The rear body of a servo gearmotor holds the rotor's bearings, the encoder and both cable receptacles. Datum: front joint face and axis, y up, distances rearward.

- Main housing: spigot 56 mm, 8 mm long; M3 x 35 screws from behind at (±24, ±24); 3 mm dowel at (17, −26), standing out 15 mm.
- Two bearings 10 x 22 x 6 from 19 mm, held by a front retainer with four M3 at radius 14.5 mm, 45°.
- Stator sockets, 11 x 5 and 8 x 5 mm, upright at x = 18.5 and −18.5, end at 28 mm.
- Two receptacles on top at x = ±14, 34.5 mm back: base 26 mm square, M2.5 holes 19.8 mm apart, pilot 17 x 2; their leads' plugs are up to 11 x 5 mm.
- Encoder plate: 45.94 mm rim, seat at 51 mm, two M2.5 at y = ±20.5.
- Cover: 45.97 mm spigot at 67 mm, four M2.5 at radius 26 mm, 45°.
- An earth screw M3 inside.
- IP65; 1,500 a year.

I cut this from a 6063 extrusion with a raised top and mill away what the receptacles don't need. The bores come in from both ends, and the outside is anodised.

The raised pad is 45 mm above the axis. On a plain top at 30 mm, the threads for the receptacles' outer screws, 23.9 mm off centre, would run into the holes of the long joint screws at 24 mm. On the pad they end well above them.

One wall carries the bearing pair, which goes in from the front against a 19.5 mm lip. Windows in the wall leave 0.5 mm round each stator socket. Behind them, two curved bays 8 mm wide give the leads room to loop. A 12 mm passage drops from each receptacle into its bay, wide enough for an 11 mm plug. The earth screw's thread goes through a bay floor, where a driver reaches it from the open rear.

CAD program (CadQuery, mm):

```python
"""Rear housing. z runs rearward on the axis and y points up; the front joint face lies at z = 110 (SEAM), so take 110 off for the brief's distances."""

import math
import cadquery as cq

FRAME = 60
HALF = FRAME / 2
CORNER = 3.5                        # chamfer on the long edges
FLANGE_D = 80
GROOVES, GROOVE_W, GROOVE_DEPTH = (-14, -10, 10, 14), 1.5, 0.6
SEAM, REAR_END = 110, 177
PAD_TOP, PAD_FRONT, PAD_FILLET, PAD_CHAMFER = 45, 126, 3, 0.6
RAMP_CENTRE, RAMP_R, RAMP_ANGLE = 113.5, 54, 25     # the pad's rear is a cone about an upright axis
TAIL_START, TAIL_ANGLE = 171, 31    # the rear corners are turned off
TAIL_CHAMFER_END = 171              # the top edges' chamfer runs out into the ramp
EDGE, LEAD = 0.3, 0.6                   # edge break, lead-in
PITCH = {2: 0.4, 2.5: 0.45, 3: 0.5, 5: 0.8}
CLEAR = {2: 2.4, 2.5: 2.9, 3: 3.4}
SINK_D = 6                              # counterbore for M3
DOWEL_L = 20
DOWEL_HOLE = 3.1
PAIR_BEARING, PAIR_AT = (10, 22, 6), 129                # two sealed 7900, back to back
PAIR_END = PAIR_AT + 2 * PAIR_BEARING[2]
SPIGOT_D = 56
REAR_WALL_START, REAR_WALL_END = PAIR_AT - 2, PAIR_END + 2
WIRING_ROOM_D = 36
ENCODER_ROOM_D = 46
PLATE_AT = 161
BAY_R, BAY_W, BAY_FLOOR, BAYS = 18.7, 8, 138, ((-48, 55), (125, 190))       # two bays widen the wiring room under the receptacles
PAIR_LIP_D = 19.5
PASSAGE_D, PASSAGE_FLOOR = 12, 14
TIE_SCREW_SEAT = 137
ELBOW_AT = 144.5
ELBOW_PITCH = 28
BASE_HOLES = 19.8
ELBOW_PILOT_D, ELBOW_PILOT_L = 17, 2
CONTACT_PITCH = 3
HEADER_T = 5
HEADER_R = 18.5
HEADER_PLAY = 0.5
HEADERS = [(HEADER_R, 3), (-HEADER_R, 2)]       # x and ways: the phases, the thermistor


def polar(radius, angle):
    return radius * math.cos(math.radians(angle)), radius * math.sin(math.radians(angle))


def ring_of(radius, count, start=0):
    return [polar(radius, start + 360 / count * k) for k in range(count)]


def turn(point, angle):
    c, s = polar(1, angle)
    return point[0] * c - point[1] * s, point[0] * s + point[1] * c


TIE_SCREWS, REAR_DOWEL = ring_of(34, 4, 45), (17, -26)
RETAINER_SCREWS = ring_of(14.5, 4, 45)
PLATE_SCREWS = ring_of(20.5, 2, 90)
COVER_SCREWS = ring_of(26, 4, 45)
EARTH_ANGLE = -32
EARTH_SCREW = polar(BAY_R, EARTH_ANGLE)
ELBOWS = [(side * ELBOW_PITCH / 2, ELBOW_AT) for side in (1, -1)]
BASE_CORNERS = [(a * BASE_HOLES / 2, b * BASE_HOLES / 2) for a in (1, -1) for b in (1, -1)]
BASE_SCREWS = [(x + a, z + b) for x, z in ELBOWS for a, b in BASE_CORNERS]
RETAINER_TAP = (3, 6)
EARTH_TAP = (3, BAY_FLOOR - REAR_WALL_START)
PLATE_TAP = (2.5, 4.8)
COVER_TAP = (2.5, 6)
BASE_TAP = (2.5, 6)
DOWEL_DEPTH = 5                         # in the main housing
REAR_DOWEL_DEPTH = DOWEL_L - DOWEL_DEPTH + 0.5
TAIL_SLOPE = math.tan(math.radians(TAIL_ANGLE))
TAIL_END_D = FLANGE_D - 2 * (REAR_END - TAIL_START) / TAIL_SLOPE
REAR_FRONT_ROOM = [(SPIGOT_D, SEAM, LEAD), (SPIGOT_D, REAR_WALL_START),
                   (PAIR_BEARING[1], REAR_WALL_START, LEAD), (PAIR_BEARING[1], PAIR_END), (PAIR_LIP_D, PAIR_END), (PAIR_LIP_D, REAR_WALL_END)]
REAR_BACK_ROOM = [(WIRING_ROOM_D, REAR_WALL_END), (WIRING_ROOM_D, PLATE_AT, EDGE), (ENCODER_ROOM_D, PLATE_AT), (ENCODER_ROOM_D, REAR_END, LEAD)]
REAR_TAIL = [(112, TAIL_START - (112 - FLANGE_D) / 2 * TAIL_SLOPE), (TAIL_END_D, REAR_END)]
UNDERCUT, UNDERCUT_W = 0.2, 0.9         # takes the tool's radius out of a bearing seat's corner, so that ring or shim lies on the shoulder
PAIR_SEAT_RELIEF = (PAIR_BEARING[1] + UNDERCUT, PAIR_END - UNDERCUT_W, UNDERCUT_W)


def bevelled(corners):
    """The points of a closed outline whose corners (a, b, chamfer) are cut off."""
    points = []
    for k, (a, b, *chamfer) in enumerate(corners):
        if not chamfer:
            points.append((a, b))
            continue
        for other in corners[k - 1], corners[(k + 1) % len(corners)]:
            share = chamfer[0] / math.dist((a, b), other[:2])
            points.append((a + (other[0] - a) * share, b + (other[1] - b) * share))
    return points


def half_section(outside, inside=None):
    """The outline to revolve about z between an outside and an inside outline; solid if there is no inside."""
    inside = inside or [(0, outside[0][1]), (0, outside[-1][1])]
    points = bevelled([(d / 2, *rest) for d, *rest in outside + inside[::-1]])
    return cq.Workplane("XZ").polyline(points).close()


def room_section(inside):
    """The outline to revolve for a bored room, with the lead-ins at its mouths."""
    first, last = inside[0], inside[-1]
    front = [(first[0] + 2 * first[2], first[1]), (first[0], first[1] + first[2])] if len(first) > 2 else [first]
    back = [(last[0], last[1] - last[2]), (last[0] + 2 * last[2], last[1])] if len(last) > 2 else [last]
    return half_section(front + inside[1:-1] + back)


def groove_section(groove, open_to=FLANGE_D):
    root, start, width = groove
    small, large = sorted((root, open_to))
    return half_section([(large, start), (large, start + width)], [(small, start), (small, start + width)])


def drill_point(d, angle=118):
    return d / 2 / math.tan(math.radians(angle / 2))


def tap_drill(thread, depth):
    """Diameter and depth of the hole under a blind thread."""
    return thread - PITCH[thread], depth + 3 * PITCH[thread]


def drilling(*steps, point=118, chamfer=EDGE):
    """What drills take away below z = 0: steps (diameter, depth), a chamfer at the mouth and the drill's point."""
    first = steps[0][0]
    outline = [(first + 2 * chamfer, 0), (first, -chamfer)] if chamfer else [(first, 0)]
    for (d, depth), following in zip(steps, [*steps[1:], None]):
        outline += [(d, -depth)] + ([(following[0], -depth)] if following else [])
    return half_section(outline, [(0, 0), (0, -depth - drill_point(d, point))]).revolve()


def tapping(thread, depth):
    return drilling((thread, depth), tap_drill(thread, depth), chamfer=0.2)


def from_front(z, spots):
    return [cq.Location((x, y, z), (1, 0, 0), 180) for x, y in spots]


def from_rear(z, spots):
    return [cq.Location((x, y, z)) for x, y in spots]


def from_top(y, spots):
    return [cq.Location((x, y, z), (1, 0, 0), -90) for x, z in spots]


def placed(tool, places):
    """The tool, once at each place."""
    return cq.Workplane().newObject([tool.val().moved(place) for place in places])


def profile_outline(top=None):
    """The extruded section: grooves on every side and chamfered corners. With a top, that side is raised and plain."""
    points = []
    for side in range(4):
        edge = [(HALF, CORNER - HALF)]
        for at in GROOVES:
            edge += [(HALF, at - GROOVE_W / 2), (HALF - GROOVE_DEPTH, at - GROOVE_W / 3), (HALF - GROOVE_DEPTH, at + GROOVE_W / 3), (HALF, at + GROOVE_W / 2)]
        edge += [(HALF, HALF - CORNER)]
        points += [(HALF, top), (-HALF, top)] if top and side == 1 else [turn(p, 90 * side) for p in edge]
    return points


def header_width(ways):
    return CONTACT_PITCH * (ways - 1) + HEADER_T


def header_outline(ways, grown=0, at=(0, 0, 0)):
    """Round one of the stator's connectors, and so much outside it."""
    return cq.Workplane("XY", origin=at).slot2D(header_width(ways) + 2 * grown, HEADER_T + 2 * grown, 90)


def bay_outline(start, end):
    """A slot along an arc about the axis, with round ends."""
    inner, outer, middle = BAY_R - BAY_W / 2, BAY_R + BAY_W / 2, (start + end) / 2
    return (
        cq.Workplane("XY", origin=(0, 0, BAY_FLOOR))
        .moveTo(*polar(outer, start))
        .threePointArc(polar(outer, middle), polar(outer, end))
        .threePointArc(turn((BAY_R, BAY_W / 2), end), polar(inner, end))
        .threePointArc(polar(inner, middle), polar(inner, start))
        .threePointArc(turn((BAY_R, -BAY_W / 2), start), polar(outer, start))
        .close()
    )


RAMP_FOOT_R = RAMP_R + (PAD_TOP - HALF) * math.tan(math.radians(RAMP_ANGLE))


def make_ramp_cut():
    """What lies behind the pad, above the body's top face."""
    run = PAD_FILLET / math.tan(math.radians((90 + RAMP_ANGLE) / 2))    # from the ramp's foot to the fillet's ends
    a, b = polar(run, 90 + RAMP_ANGLE)
    return (
        cq.Workplane("XY", origin=(0, 0, RAMP_CENTRE))
        .moveTo(RAMP_R, PAD_TOP)
        .lineTo(RAMP_FOOT_R + a, HALF + b)
        .tangentArcPoint((RAMP_FOOT_R + run, HALF), relative=False)
        .lineTo(FLANGE_D, HALF)
        .lineTo(FLANGE_D, PAD_TOP)
        .close()
        .revolve(180, (0, 0, 0), (0, -1, 0))
    )


def make_tail_chamfer_cut():
    """What a 90 degree cutter takes off a top edge behind the ramp; z points out of the side face, x rearward."""
    cutter = half_section([(2 * CORNER + 4, 1)], [(0, 1), (0, -CORNER - 1)]).revolve()
    path = (
        cq.Workplane("YZ")
        .polyline([(0, -CORNER - 1), (CORNER + 2, 1), (-CORNER - 2, 1)])
        .close()
        .extrude(REAR_END - TAIL_CHAMFER_END)
    )
    return cutter.union(path)


housing = (
    cq.Workplane("XY", origin=(0, 0, SEAM))
    .polyline(profile_outline(PAD_TOP))
    .close()
    .extrude(REAR_END - SEAM)
)

# The step in front of the pad; the body's chamfer climbs its sides
step = (
    cq.Workplane("ZY")
    .moveTo(SEAM - 1, HALF)
    .lineTo(PAD_FRONT - PAD_FILLET, HALF)
    .tangentArcPoint((PAD_FRONT, HALF + PAD_FILLET), relative=False)
    .lineTo(PAD_FRONT, PAD_TOP + 1)
    .lineTo(SEAM - 1, PAD_TOP + 1)
    .close()
    .extrude(FRAME, both=True)
)
housing = housing.cut(step)
housing = (
    housing.edges()
    .filter(lambda e: abs(e.Center().x) > HALF - 0.01 and HALF - 0.01 < e.Center().y < PAD_TOP - 1
            and SEAM + 1 < e.Center().z < PAD_FRONT + 1)
    .chamfer(CORNER)
)
housing = housing.edges("|Z").edges(">Y").chamfer(PAD_CHAMFER)

housing = housing.intersect(half_section([(REAR_TAIL[0][0], SEAM)] + REAR_TAIL).revolve())
housing = housing.cut(make_ramp_cut())
tail_edges = [cq.Plane((side * HALF, HALF + 1, TAIL_CHAMFER_END), (0, 0, 1), (side, 0, 0)).location for side in (1, -1)]
housing = housing.cut(placed(make_tail_chamfer_cut(), tail_edges))

housing = housing.cut(room_section(REAR_FRONT_ROOM + REAR_BACK_ROOM).revolve())
housing = housing.cut(groove_section(PAIR_SEAT_RELIEF, PAIR_BEARING[0]).revolve())

tie_hole = drilling((SINK_D, REAR_END - TIE_SCREW_SEAT), (CLEAR[3], REAR_END - SEAM), chamfer=0)
housing = housing.cut(placed(tie_hole, from_rear(REAR_END, TIE_SCREWS)))
housing = housing.cut(placed(drilling((DOWEL_HOLE, REAR_DOWEL_DEPTH)), from_front(SEAM, [REAR_DOWEL])))
for places, thread in ((from_front(REAR_WALL_START, RETAINER_SCREWS), RETAINER_TAP), (from_rear(PLATE_AT, PLATE_SCREWS), PLATE_TAP),
                       (from_rear(REAR_END, COVER_SCREWS), COVER_TAP), (from_top(PAD_TOP, BASE_SCREWS), BASE_TAP)):
    housing = housing.cut(placed(tapping(*thread), places))

# Each receptacle's leads and plugs drop straight into a bay; the stator's connectors come through its floor
passage = drilling((ELBOW_PILOT_D, ELBOW_PILOT_L + 0.5), (PASSAGE_D, PAD_TOP - PASSAGE_FLOOR))
housing = housing.cut(placed(passage, from_top(PAD_TOP, ELBOWS)))
for start, end in BAYS:
    housing = housing.cut(bay_outline(start, end).extrude(PLATE_AT - BAY_FLOOR))
for x, ways in HEADERS:
    at = (x, 0, REAR_WALL_START)
    housing = housing.cut(header_outline(ways, HEADER_PLAY, at).extrude(BAY_FLOOR - REAR_WALL_START))
    housing = housing.cut(header_outline(ways, HEADER_PLAY + LEAD, at).extrude(LEAD, taper=45))
housing = housing.cut(placed(drilling(EARTH_TAP, chamfer=0.2), from_front(REAR_WALL_START, [EARTH_SCREW])))

result = housing
```
